Design the swivel pin of the front caster on a 2 kg floor robot.

Heights are measured upward from the seat on the underside of the bridge of the caster's plastic fork, where the pin enters from below, between the cheeks.

- Fork: bore 3.94 mm, from 0 to 4.2 mm, with a 0.3 mm lead-in that opens to 4.54 mm at the seat and leaves room for a small cone under the pin's head. Pin and fork must turn as one.
- Chassis socket: plain plastic bore of 4.2 mm, from 4.2 to 16.2 mm. The pin turns in it without end.
- Above the socket, a standard E-clip for a 3.2 mm groove (DIN 6799, 0.6 mm thick) must keep the caster from falling out when the robot is lifted.
- Under the seat, the roller's crown passes at -1.8 mm.
- Worst load: both drive wheels push the roller against an edge with 20 N, acting 15 mm below the socket's mouth.
- Damp floors, dust and hair.
- 100,000 a year.

Bending is worst at the socket's mouth. There 20 N x 15 mm = 300 N mm acts on a 4 mm pin, whose section modulus is 6.3 mm³: 48 MPa, which is little for steel. The same 4 mm presses into the fork's 3.94 mm bore and runs with 0.2 mm of play in the socket.

A headed wire suits this shape and number: one blow forms the head, and only the groove is cut afterwards. I take C10C, which heads well, and plate it with zinc against the damp.

The head is 7 mm across, so the fork can't slip down over it. It is 1.5 mm high and stays clear of the roller's crown at 1.8 mm. The clip's groove starts at 16.4 mm, 0.2 mm above the socket, so the caster swivels without pinching. It is 0.65 mm wide for the 0.6 mm clip. The pin ends at 18.8 mm with a 0.4 mm chamfer that leads it into both bores.

The part in build123d (millimetres):

```python
"""Caster stem."""

from build123d import *

DRAFT = 1.0
STEM_D = 4
STEM_Z = 19.8
STEM_L = 18.8
SOCKET_TOP = 36


def discs(d, places=((0, 0),)):
    with BuildSketch() as s, Locations(*places):
        Circle(d / 2)
    return s.sketch


def outline(points, r=0):
    with BuildSketch() as s:
        with BuildLine():
            Polyline(*points, close=True)
        make_face()
        if r:
            fillet(s.vertices(), r)
    return s.sketch


def level(shape, *heights):
    """The shape's edges that lie flat at these heights."""
    return [e for e in shape.edges() if any(all(abs((e @ t).Z - z) < 1e-3 for t in (0, 0.5, 1)) for z in heights)]


def drafted(sketch, z0, z1, angle=DRAFT, on=Plane.XY, root=0, end=0):
    """The sketch extruded from z0, where it has its size, narrowing toward z1. root: the radius of a cove round its foot; end: that of its far edges."""
    solids = []
    for face in sketch.faces():
        solid = Solid.extrude(face.moved(Pos(0, 0, z0)), (0, 0, z1 - z0))
        if angle:
            sides = [f for f in solid.faces() if abs(f.normal_at().Z) < 0.5]
            solid = solid.draft(sides, Plane((0, 0, z0), z_dir=(0, 0, z1 - z0)), angle)
        if end:
            solid = solid.fillet(end, level(solid, z1))
        if root:
            ground = Solid.extrude(Face.make_rect(1000, 1000, Plane.XY.offset(z0)), (0, 0, z0 - z1))
            solid = solid.fuse(ground)
            solid = solid.fillet(root, [e for e in level(solid, z0) if e.length < 999]).cut(ground).solid()
        solids.append(solid.moved(on.location))
    return Compound(solids)


def pocket(sketch, z0, z1, angle=DRAFT, on=Plane.XY, **radii):
    add(drafted(sketch, z0, z1, angle, on, **radii), mode=Mode.SUBTRACT)


def turned(*profile):
    """A solid of revolution about z, from (radius, z) corners."""
    with BuildPart() as p:
        with BuildSketch(Plane.XZ):
            add(outline(profile))
        revolve(axis=Axis.Z)
    return p.part


STEM_HEAD_D, STEM_HEAD_H, GROOVE_D, CLIP_T = 7, 1.5, 3.2, 0.6
GROOVE_Z, GROOVE_W = SOCKET_TOP + 0.2 - STEM_Z, CLIP_T + 0.05

r, head = STEM_D / 2, STEM_HEAD_D / 2
with BuildPart() as p:
    add(turned((0, -STEM_HEAD_H), (head - 0.3, -STEM_HEAD_H), (head, 0.3 - STEM_HEAD_H), (head, 0), (r + 0.2, 0), (r, 0.2), (r, STEM_L - 0.4), (r - 0.4, STEM_L), (0, STEM_L)))
    pocket(discs(STEM_D + 1) - discs(GROOVE_D), GROOVE_Z, GROOVE_Z + GROOVE_W, 0)  # for an E-clip DIN 6799 3.2

result = p.part
```
